- The walking leg of a toy spider, driven at the knee and guided at the top.
- Datum: top pivot; x toward the knee.
- Knee pivot at (27, 0). A second knee place at (21, 0.8) is wanted, for a longer stride. The sole is 44.5 mm from the knee, bent 28° from the x axis.
- Each pivot is a stud about 3.8 mm round, with two ears 5.6 mm across and 1.6 mm wide. 3.85 mm is free between the ears and the part behind.
- Top: the ears stay 74 to 115° from the leg's line. Knee: they stay 57 to 94° from it, on the side away from the shin's bend.
- Foot: a rubber tube, 3 mm bore and 12.5 mm long, is stretched on.
- Load: 29 N at the sole, 36 mm off the knee, if the foot jams; falls from 750 mm.
- Front and rear legs are mirrored. 160,000 a year.

Falls matter more here than walking, so the leg is polycarbonate and has no sharp steps in width. At its root the toe flares into the blade on a 1 mm radius.

- **Strength:** a jam puts 29 N × 36 mm = 1,040 N·mm on the knee. With the eye counted as a 6 mm gap in the 8.8 mm width, that is about 50 MPa, where polycarbonate bears some 60. The same 29 N passes 11.6 mm from the toe's root, and 336 N·mm on a 3.5 mm round would be 80 MPa, so the toe is 4 mm round, which brings 54 MPa. Butted square on the 2.4 mm blade, it would share too little section with it and still see about 60 MPa, so the round runs on into the blade and dies out over some 2 mm. Falls need a test.
- **Section:** a 2.4 mm blade with a 3.3 mm spine. It narrows from 9 mm at the top to 4.4 mm at the ankle.
- **Eyes:** 4 mm bores in 3.6 mm hubs, with 0.25 mm of end play. The top keyway lies along the leg and the knee's at -45°, so neither comes within 40° of its stud's ears in a step.
- **Toe:** 4 mm round, on which the 3 mm tube grips by its own stretch. Stretched so far, the tube can shorten to about 11.3 mm, so the toe is 11 mm long and stays inside it.
- **Symmetry:** the leg is alike on both faces. Turned over, it serves the mirrored end, and one mould makes all eight.
- **Making:** injection moulded, fed at the top, so the melt runs from the wide end to the narrow. The toe, 4 mm thick and 4.6 mm at its root, is thicker than the 3.3 mm spine that feeds it, so the first mouldings are to be cut there and looked at for voids.

The model, in CadQuery:

```python
"""Leg."""

import math
import cadquery as cq

LEAD_IN = 0.3
THIGH_L, SHIN_L, SHIN_BEND = 27, 44.5, 28
LEG_HUB_T = 3.6
LEG_T = 2.4
LEG_RIB_T = 3.3
LEG_RIB_W = 2
EYE_D, HUB_D = 4, 8.2
KEYWAY_R, KEYWAY_W = 3, 2
LEG_WIDTHS = (9, 8.8, 4.4)  # at the top, the knee and the ankle
LEG_TOP_SLOPE, TOE_BEND, LEG_EDGE_R, TOE_R = 10, 42, 0.9, 1.2
SPARE_HOLE = (21, 0.8)  # the knee's second place: a stride of 34 in place of 23
KNEE_KEYWAY = -45
SLEEVE_L = 12.5
TOE_D, TOE_L = 4, 11  # the tube can shorten to 11.3 as it stretches
TOE_ROOT_R, TOE_TAIL = 1, 6  # the toe flares at the ankle, and tapers out inside the blade


def toward(start, length, angle):
    return (start[0] + length * math.cos(math.radians(angle)), start[1] + length * math.sin(math.radians(angle)))


SOLE = toward((THIGH_L, 0), SHIN_L, -SHIN_BEND)
ANKLE = toward(SOLE, -SLEEVE_L, -TOE_BEND)


def seat(d, depth):
    """The room of a hole from z = 0 down, with a lead-in; it has its size at the bottom."""
    return (
        cq.Workplane("XZ")
        .polyline([(0, 0), (0, -depth), (d / 2, -depth), (d / 2, -LEAD_IN), (d / 2 + LEAD_IN, 0)])
        .close()
        .revolve(360, (0, 0, 0), (0, 1, 0))
    )


def keyhole(depth):
    """The room of a bayonet eye from z = 0 down, keyways along x."""
    keyways = cq.Workplane("XY").rect(2 * KEYWAY_R + 1, KEYWAY_W).extrude(-depth)
    return (
        cq.Workplane("XY")
        .circle(KEYWAY_R)
        .extrude(-depth)
        .intersect(keyways)
        .union(seat(EYE_D, depth))
    )


spine = [(0, 0), (THIGH_L, 0), ANKLE]
slopes = [LEG_TOP_SLOPE, -LEG_TOP_SLOPE, -TOE_BEND]


def side(widths, way):
    return [toward(p, w / 2, a + way * 90) for p, w, a in zip(spine, widths, slopes)]


def blade(widths, thickness):
    """A bent blade along the spine, symmetric about z = 0."""
    back, front = side(widths, 1), side(widths, -1)
    return (
        cq.Workplane("XY")
        .moveTo(*back[0])
        .threePointArc(back[1], back[2])
        .lineTo(*front[2])
        .threePointArc(front[1], front[0])
        .threePointArc(toward((0, 0), -widths[0] / 2, LEG_TOP_SLOPE), back[0])
        .close()
        .extrude(thickness / 2, both=True)
    )


leg = (
    blade(LEG_WIDTHS, LEG_T)
    .edges()
    .filter(lambda e: e.geomType() == "CIRCLE" and abs(e.Center().z) > LEG_T / 4)
    .fillet(LEG_EDGE_R)
    .union(blade([LEG_RIB_W] * 3, LEG_RIB_T))
)

for at, r in (
    ((0, 0), HUB_D / 2 - LEAD_IN),
    (SPARE_HOLE, HUB_D / 2 - 2 * LEAD_IN),
    ((THIGH_L, 0), HUB_D / 2 - 2 * LEAD_IN),
):
    leg = leg.union(cq.Workplane("XY").center(*at).circle(r).extrude(LEG_HUB_T / 2, both=True))

toe_plane = cq.Plane(origin=(*ANKLE, 0), xDir=(*toward((0, 0), 1, -TOE_BEND), 0), normal=(0, 0, 1))
flare = [
    toward((TOE_ROOT_R * math.sqrt(0.5), TOE_D / 2 + TOE_ROOT_R), TOE_ROOT_R, a)
    for a in (-135, -112.5, -90)
]
toe = (
    cq.Workplane(toe_plane)
    .moveTo(*flare[0])
    .threePointArc(flare[1], flare[2])
    .lineTo(TOE_L - TOE_R, TOE_D / 2)
    .tangentArcPoint((TOE_L, TOE_D / 2 - TOE_R), relative=False)
    .lineTo(TOE_L, 0)
    .lineTo(-TOE_TAIL, 0)
    .close()
    .revolve(360, (0, 0, 0), (1, 0, 0))
)
leg = leg.union(toe)

eye = keyhole(LEG_HUB_T / 2).translate((0, 0, LEG_HUB_T / 2)).mirror("XY", union=True)
for at, keyway in (((0, 0), 0), (SPARE_HOLE, KNEE_KEYWAY), ((THIGH_L, 0), KNEE_KEYWAY)):
    leg = leg.cut(eye.rotate((0, 0, 0), (0, 0, 1), keyway).translate((*at, 0)))

result = leg
```
